This panel covers the flat nose, about 145 mm at its widest, of a drone's body. It holds the forward lamp and range finder, and lets in cooling air while keeping that air off the lamp.

Distances are from the centreline, heights from the body's underside, in mm:
- Two M3 rivet nuts at ±56.5, height 57; heads 0.8 proud.
- Two 16 mm air vents in the body at ±40, height 83.
- Lamp board 96 × 15 × 1.6, centred at height 56, its front 5 ahead of the body; screws at ±44.5.
- Lens 81.6 × 8.6 × 2 with round ends, in front of the board.
- Range finder 38 × 14 × 7, centred at height 84, behind a 2 mm window 40 wide at height 75 and 50 wide at height 93.
- Keep clear of the camera's 15 mm ring at height 31.
- The body's cover, 1.6 thick, ends 0.5 behind the panel, with its top at height 114; the rim's top lines up with it.

It flies in rain. 120 are needed a year.

One piece has to be a lamp housing, two air inlets and a window frame. At 120 a year, sintered PA12 gives all of these without a tool, and the hollow back needs no draft.

The panel is a shell with 2 mm walls, 1.3 mm in the sunken fields round the air slots. It is 12 mm deep, plus a 2 mm bezel round the window. Its two 9.2 mm screw bosses end 0.8 mm short of the body, so they land on the rivet nuts' heads while the rim's sides and foot meet the body.

Posts hold the lamp board 5 mm behind the lens. A 2 mm hood surrounds the board and stops 1.4 mm from the body, which leaves room for a squeezed foam strip. Damp inlet air therefore can't reach the lamps. Lens and window lie in 2 mm seats, flush with the faces round them.

Five 2 mm slots on either side feed the vents. Rain that enters them runs out through two notches in the lower edge.

CAD program (build123d, mm):

```python
"""Nose panel. It faces -y; the body's underside lies at z = 577 and its flat nose at y = -192."""

import math
from build123d import *

CLEAR = {3: 3.4, 4: 4.5, 5: 5.3, 6: 6.4}  # clearance holes
SIDES = (1, -1)
SHELL_Y = 192
GASKET_GAP = 0.8
VENT_Z = 660
PANEL_DEPTH, PANEL_WALL = 12, 2
PANEL_BACK = [(66, 620), (63, 688), (0, 691)]  # half outlines, x and z
PANEL_FACE = [(63, 624), (59, 682), (0, 684)]
PANEL_SCREW = (56.5, 634)
BAR_Z, BAR_L, BAR_H = 633, 82, 9
WINDOW = [(20, 652), (25, 670)]
BEZEL, BEZEL_H = [(23, 646), (32, 680)], 2
GLAZING = 2
GRILLE_X, GRILLE_PITCH, GRILLE_SLOTS, GRILLE_Z, GRILLE_H, GRILLE_LEAN = 37, 4, 5, 658, 15, 15
LAMP_L = 96
LAMP_H = 15
LAMP_PITCH = 44.5
LAMP_Y = 197
FINDER = (38, 14, 7)
HOOD = (LAMP_L + 1.5, LAMP_H + 1.5)
HOOD_WALL = 2
HOOD_GAP = 1.4
PANEL_DRAIN_X, PANEL_DRAIN = 56, (6, 4)


def both(half):
    """The outline that its right half gives."""
    return [*half, *[(-x, y) for x, y in half[::-1] if x]]


def sides(points):
    """Each side of an anticlockwise polygon: its inward normal and its distance from the origin."""
    normals = [Vector(a[1] - b[1], b[0] - a[0]).normalized() for a, b in zip(points, [*points[1:], points[0]])]
    return [(n, n.dot(Vector(p))) for n, p in zip(normals, points)]


def inset(points, by):
    """The polygon with its sides moved inward, all alike or each by its own amount."""
    lines = [(n, c + (by[k] if isinstance(by, list) else by)) for k, (n, c) in enumerate(sides(points))]
    return [((c * n.Y - d * m.Y) / m.cross(n).Z, (d * m.X - c * n.X) / m.cross(n).Z) for (m, c), (n, d) in zip([lines[-1], *lines], lines)]


def rounded(points, radii):
    """A polygon with round corners, as a face."""
    arcs = []
    for k, b in enumerate(map(Vector, points)):
        u, v = (Vector(points[k - 1]) - b).normalized(), (Vector(points[(k + 1) % len(points)]) - b).normalized()
        r, half = radii[k] if isinstance(radii, list) else radii, math.acos(u.dot(v)) / 2
        arcs.append((b + u * r / math.tan(half), b + (u + v).normalized() * (r / math.sin(half) - r), b + v * r / math.tan(half)))
    return Face(Wire([e for a, b in zip(arcs, [*arcs[1:], arcs[0]]) for e in (Edge.make_three_point_arc(*a), Edge.make_line(a[2], b[0]))]))


def across(y):
    """The plane square to y, with x to the right and z up."""
    return Plane.XZ.offset(-y)


def panel_body(depth):
    """The body that lies depth under a panel's outer face."""
    outline = lambda half, y, wall: across(y) * rounded(inset(both(half), wall), [r - wall for r in (5, 6, 300, 6, 5)])
    with BuildPart() as body:
        loft([outline(PANEL_BACK, -SHELL_Y, depth), outline(PANEL_FACE, depth - SHELL_Y - PANEL_DEPTH, 1.2 * depth)], ruled=True)
    return body.part


def panel_blank():
    """The hollow block with its two screw bosses; it faces -y."""
    face = -SHELL_Y - PANEL_DEPTH
    screws = [(side * PANEL_SCREW[0], PANEL_SCREW[1]) for side in SIDES]
    with BuildPart() as panel:
        add(panel_body(0))
        fillet(panel.faces().sort_by(Axis.Y)[0].edges(), 2)
        add(panel_body(PANEL_WALL), mode=Mode.SUBTRACT)
        with BuildSketch(across(-SHELL_Y - GASKET_GAP)):
            with Locations(*screws):
                Circle(4.6)
        extrude(amount=PANEL_DEPTH - GASKET_GAP - 1)
        with Locations(across(face)):
            with Locations(*screws):
                CounterBoreHole(CLEAR[3] / 2, 3.1, 2, PANEL_DEPTH)
        with Locations(*[(side * PANEL_DRAIN_X, -SHELL_Y, PANEL_BACK[0][1]) for side in SIDES]):  # drains
            Box(PANEL_DRAIN[0], 2 * PANEL_DRAIN[1], 4 * PANEL_WALL, mode=Mode.SUBTRACT)
    return panel.part


def hood_outline():
    with BuildSketch() as outline:
        RectangleRounded(HOOD[0] + 2 * HOOD_WALL, HOOD[1] + 2 * HOOD_WALL, 2 + HOOD_WALL)
        RectangleRounded(*HOOD, 2, mode=Mode.SUBTRACT)
    return outline.sketch


face, grille = -SHELL_Y - PANEL_DEPTH, [(30, 646), (58, 646), (56, 676), (37, 676)]
with BuildPart() as nose:
    add(panel_blank())
    loft([across(face - BEZEL_H * k) * rounded(inset(both(BEZEL), 1.5 * k), 4 - k) for k in (0, 1)], ruled=True)
    with BuildSketch(across(face - BEZEL_H)):  # seat of the window, and the slit above it
        add(rounded(both(WINDOW), 3))
        with Locations((0, WINDOW[1][1] + 5)):
            SlotOverall(26, 2.5)
    extrude(amount=-GLAZING, mode=Mode.SUBTRACT)
    with BuildSketch(across(face)):  # sunken fields round the grilles
        add(rounded(grille, 3))
        mirror(about=Plane.YZ)
    extrude(amount=-0.7, mode=Mode.SUBTRACT)
    with BuildSketch(across(face + 1)):  # backing for the lens
        with Locations((0, BAR_Z)):
            SlotOverall(BAR_L + 3, BAR_H + 3)
    extrude(amount=-GLAZING - 0.5)
    with BuildPart() as hood:  # round the lamp board
        extrude(across(face + 1) * Pos(0, BAR_Z) * hood_outline(), PANEL_DEPTH - HOOD_GAP - 1, dir=(0, 1, 0))
        add(panel_body(PANEL_WALL / 2), mode=Mode.INTERSECT)
    with BuildSketch(across(face + 1)):  # posts for the lamp board
        with Locations((LAMP_PITCH, BAR_Z), (-LAMP_PITCH, BAR_Z)):
            Circle(2.8)
    extrude(amount=face + 1 + LAMP_Y)
    with BuildSketch(across(-LAMP_Y)):
        with Locations((LAMP_PITCH, BAR_Z), (-LAMP_PITCH, BAR_Z)):
            Circle(0.85)
    extrude(amount=5.6, mode=Mode.SUBTRACT)
    with BuildSketch(across(face)):
        with Locations((0, BAR_Z)):
            SlotOverall(BAR_L, BAR_H)
    extrude(amount=-GLAZING, mode=Mode.SUBTRACT)
    with BuildSketch(across(face)):  # through: light, range finder, air
        with Locations((0, BAR_Z)):
            SlotOverall(BAR_L - 3, BAR_H - 3)
        with Locations((0, VENT_Z + 1)):
            RectangleRounded(FINDER[0] - 4, FINDER[1] - 4, 2)
        for side in SIDES:
            with Locations(*[(side * (GRILLE_X + GRILLE_PITCH * k), GRILLE_Z) for k in range(GRILLE_SLOTS)]):
                SlotOverall(GRILLE_H, 2, rotation=90 - side * GRILLE_LEAN / 3)
    extrude(amount=-4, mode=Mode.SUBTRACT)

result = nose.part
```
